Please design the fixed shaft on which a toy gearbox's intermediate gear turns. Positions are along the shaft from the gearbox's parting plane, plus to the left.

- The gear is nylon and lies between -1.5 and 6.8. The root of its smallest teeth is 3.9 mm across, and at least 0.8 of wall must remain round the bore.
- The left housing half is ABS. Its seat runs from 7.0 to a closed floor at 10.4. The shaft must stay fast here.
- The right half is put on last, over the standing shaft. Its hole runs from -1.7 out through the face at -8.9.

The holes will be moulded to suit your diameter: 0.1 over it in the gear, 0.05 over it on the right, 0.02 under it on the left. The gear turns at 400 rpm in grease. The worst tooth force is 3.2 N, near 5.3. We build 200,000 gearboxes a year, one shaft in each.

Wall round the gear's bore limits this shaft, not strength. At 2 mm diameter the bore is 2.1, which leaves (3.9 - 2.1) / 2 = 0.9 mm under the teeth. Bending is slight: 3.2 N on a span of 8.7 mm gives about 4.4 N mm, or 6 MPa. Plain C10C wire is enough, without hardening.

The shaft is cut from wire, pointed and knurled on a cold-forming line, then nickel plated. It is 19 mm long, from -8.6 to 10.4. It stands on the floor of the left seat, so the press needs no depth gauge, and its other end stays 0.3 inside the right face.

Both ends have a 0.3 chamfer, one to enter the tight seat and the other to find the right half's hole as the gearbox closes. The knurl lies only between 7.3 and 10.1, in the left seat. The gear therefore runs on smooth wire.

The model, in FreeCAD:

```python
"""Gear shaft."""

import FreeCAD as App
import Part
from FreeCAD import Vector

LEAD_IN = 0.3
PIN_D = 2
GEARBOX_X = 8.9
GEAR_SHAFT_X = (0.3 - GEARBOX_X, 10.4)


def rod_profile():
    """(radius, x) from one end of the axis round to the other."""
    r = PIN_D / 2
    x0, x1 = GEAR_SHAFT_X
    return [(0, x0), (r - LEAD_IN, x0), (r, x0 + LEAD_IN), (r, x1 - LEAD_IN), (r - LEAD_IN, x1), (0, x1)]


points = [Vector(x, r, 0) for r, x in rod_profile()]
profile = Part.Face(Part.makePolygon(points + points[:1]))
result = profile.revolve(Vector(0, 0, 0), Vector(1, 0, 0), 360)
Part.show(result)
```
